- Shields a portable marking head's drives and carries its handle and controls.
- Datum: the head's middle, y to the rear, z from the cover's lower edge.
- Base plate inside: edges at x = ±138.8, M4 threads at y = -47 and 100, z = 58.
- Rear panel: M4 at y = 104, z = 93, each side.
- Air unit hanger on the right: M4 at y = 42 and 82, z = 58.
- Key access each side: y = -15 and 5, z = 9.
- On top: handle, M5 on 134 x 13 round (5.5, 20); 16 mm buttons at (120, 70) and (80, 105); 16 mm socket at (-97.5, 19.5), M3 on 20 x 20; 10 mm grommet at (-53, 66).
- Inside: a motor reaches z = 113 near the back; moving parts reach y = -79.
- Loads: 160 N up on the handle; 100 N down, 65 outside the right wall.
- Oil, knocks. 400 a year.

At 400 a year a folded sheet beats anything that needs a tool. The cover is one laser-cut blank of 1.2 mm DC01 steel, which folds well, with four bends: two shape the top, slope and front, and two bring down the sides. The front seams are welded and ground before powder coating. The back stays open for the rear panel.

It measures 280 x 204 x 117 mm. The sides lie against the base plate's edges, and the top clears the motor by 2.8 mm. The front slopes down at 20 degrees, since the tallest parts stand at the back.

A 3 mm relief at each end of the upper crease lets the side and slope fold apart. The weak spot is the right wall at the air unit's hanger: 100 N at 65 mm is 6.5 N m there. The hanger's screws go through into the base plate, but the sheet may still yield there, so this load has to be tested. The handle needs a stiff plate under the top.

The part in CadQuery (millimetres):

```python
"""Cover. One blank: top, slope and front in a strip, the sides folded down from the top; the seams are welded and ground.
Here z counts from the surface that the head stands on, 97 below the cover's lower edge."""

import math
import cadquery as cq

SIDES = (-1, 1)
CLEAR = {3: 3.4, 4: 4.5, 5: 5.5, 6: 6.6}
COVER_W, COVER_T, BEND_R = 280, 1.2, 1.5
COVER_FRONT, COVER_CREASE, COVER_LOW, COVER_TOP, SLOPE = -84, 2, 97, 214, 20
COVER_BACK = 120
COVER_IN = COVER_W / 2 - COVER_T
SHEET_EDGE = 0.2  # cut edges, broken by brush on the flat blanks, which are too limp to tumble
SEAM, CORNER_RELIEF = 0.2, 3  # root gap and corner relief of the welded seams
PANEL_EAR_Z = 190
EAR_SCREW_Y = COVER_BACK - 16
COVER_SCREW_Y = (-47, 100)
START_AT, STOP_AT, BUTTON_D = (120, 70), (80, 105), 16  # on top, by the handle: a flush start button and a latching mushroom
LEG_Y = -5
LEG_SCREW_Z = 106
LEG_SCREW_Y = 10
KEY_HOLE = 8
MOUNT_Z = 91
MOUNT_H = 15
Y_RAIL = dict(long=140, w=12, h=8, pitch=25, holes=6, high=13, block_w=27, block_l=45.4, steel_l=32.4, grid=20, deep=3.5)
X_RAIL = dict(long=220, w=15, h=10, pitch=40, holes=6, high=16, block_w=32, block_l=58.8, steel_l=43.4, grid=25, deep=4)
SEAT_DEPTH = 1
CARRIAGE_T = 7
PLATE_T = 8
PAD_H = 3
CARRIAGE_Z = MOUNT_Z + MOUNT_H
BEAM_Z = CARRIAGE_Z + CARRIAGE_T + X_RAIL["high"] - SEAT_DEPTH
BASE_Z = BEAM_Z + PLATE_T + PAD_H + Y_RAIL["high"] - SEAT_DEPTH
BASE_MID = BASE_Z + PLATE_T / 2
TOP_GROMMET_HOLE = 10
TOP_GROMMET = (-53, 66)
HANDLE_X = 5.5
HANDLE_Y = 20
HANDLE_SCREWS = (134, 13)
SOCKET_AT = (-97.5, 19.5)
SOCKET_HOLES = 20
SOCKET_D = 16
AIR_Y = 62
HANGER_HOLES = 40


def grid(a, b, x=0, y=0):
    return [(x + i * a / 2, y + j * b / 2) for i in SIDES for j in SIDES]


def cut_edges(sheet):
    """The edges of a folded sheet's outline and holes, on both of its faces."""
    faces = [(face, face.Edges()) for face in sheet.faces().vals()]

    def square(edge):
        a, b = (face.normalAt(edge.positionAt(0.5)) for face, around in faces if any(edge.isSame(e) for e in around))
        return math.degrees(a.getAngle(b)) > 45

    return [edge for edge in sheet.edges().vals() if edge.Length() > 10 and square(edge)]


def slope_z(y, inset=0):
    """Height of the sloping strip at y, inset below its outer face."""
    return COVER_TOP - (COVER_CREASE - y) * math.tan(math.radians(SLOPE)) - inset / math.cos(math.radians(SLOPE))


SIDE_START = COVER_CREASE + (BEND_R + COVER_T) * math.tan(math.radians(SLOPE / 2))
SIDE_TOP = COVER_TOP - BEND_R - COVER_T
SIDE_INSET = COVER_T + SEAM
SIDE_OUTLINE = [(COVER_BACK, SIDE_TOP), (COVER_CREASE - (slope_z(COVER_CREASE, SIDE_INSET) - SIDE_TOP) / math.tan(math.radians(SLOPE)), SIDE_TOP),
                (COVER_FRONT + SIDE_INSET + 1, slope_z(COVER_FRONT + SIDE_INSET + 1, SIDE_INSET)), (COVER_FRONT + SIDE_INSET, slope_z(COVER_FRONT + SIDE_INSET, SIDE_INSET) - 1),
                (COVER_FRONT + SIDE_INSET, COVER_LOW), (COVER_BACK, COVER_LOW)]
TOP_HOLES = [(*SOCKET_AT, SOCKET_D + 0.5), (*TOP_GROMMET, TOP_GROMMET_HOLE), *[(x, y, CLEAR[3]) for x, y in grid(SOCKET_HOLES, SOCKET_HOLES, *SOCKET_AT)],
             *[(x, y, CLEAR[5]) for x, y in grid(*HANDLE_SCREWS, HANDLE_X, HANDLE_Y)], *[(*p, BUTTON_D + 0.2) for p in (START_AT, STOP_AT)]]
COVER_SCREWS = [*[(y, BASE_MID) for y in COVER_SCREW_Y], (EAR_SCREW_Y, PANEL_EAR_Z)]
HANGER_SCREWS = [(AIR_Y + s * HANGER_HOLES / 2, BASE_MID) for s in SIDES]
LEG_SCREWS = [(LEG_Y + s * LEG_SCREW_Y, LEG_SCREW_Z) for s in SIDES]


def skin(t):
    """The space under the strip's outer face (t = 0) or its inner face (t = COVER_T)."""
    knee = (COVER_FRONT + t, slope_z(COVER_FRONT + t, t))
    crease = (COVER_CREASE + t * math.tan(math.radians(SLOPE / 2)), COVER_TOP - t)
    return (
        cq.Workplane("YZ", origin=(-COVER_W / 2, 0, 0))
        .polyline([(COVER_BACK, COVER_LOW), (COVER_BACK, COVER_TOP - t), crease, knee, (COVER_FRONT + t, COVER_LOW)])
        .close()
        .extrude(COVER_W)
        .edges("|X")
        .edges("not(>Y or <Z)")
        .fillet(BEND_R + COVER_T - t)
    )


flat = COVER_W / 2 - BEND_R - COVER_T
cover = skin(0).cut(skin(COVER_T))
for s in SIDES:
    relief = cq.Workplane().box(2 * (BEND_R + COVER_T), COVER_BACK + CORNER_RELIEF, 10, centered=(True, False, False))
    cover = cover.cut(relief.translate((s * COVER_W / 2, COVER_CREASE - CORNER_RELIEF, SIDE_TOP - 1)))

for s in SIDES:
    outer, inner = BEND_R + COVER_T, BEND_R
    diagonal = math.sqrt(0.5)
    bend = (
        cq.Workplane("XZ", origin=(s * flat, SIDE_START, SIDE_TOP))
        .moveTo(0, inner)
        .lineTo(0, outer)
        .threePointArc((s * outer * diagonal, outer * diagonal), (s * outer, 0))
        .lineTo(s * inner, 0)
        .threePointArc((s * inner * diagonal, inner * diagonal), (0, inner))
        .close()
        .extrude(SIDE_START - COVER_BACK)
    )
    side = (
        cq.Workplane("YZ", origin=(s * COVER_IN, 0, 0))
        .polyline(SIDE_OUTLINE)
        .close()
        .pushPoints(COVER_SCREWS + (HANGER_SCREWS if s > 0 else []))
        .circle(CLEAR[4] / 2)
        .pushPoints(LEG_SCREWS)
        .circle(KEY_HOLE / 2)
        .extrude(s * COVER_T)
    )
    cover = cover.union(bend).union(side)

for x, y, d in TOP_HOLES:
    cover = cover.cut(cq.Workplane(origin=(x, y, COVER_TOP)).circle(d / 2).extrude(-2 * COVER_T))


def is_root(edge):
    """The welds fill these."""
    middle = edge.Center()
    return edge.geomType() == "LINE" and math.isclose(abs(middle.x), COVER_IN) and middle.y < 0


edges = [edge for edge in cut_edges(cover) if not is_root(edge)]
result = cover.newObject(edges).chamfer(SHEET_EDGE)
```
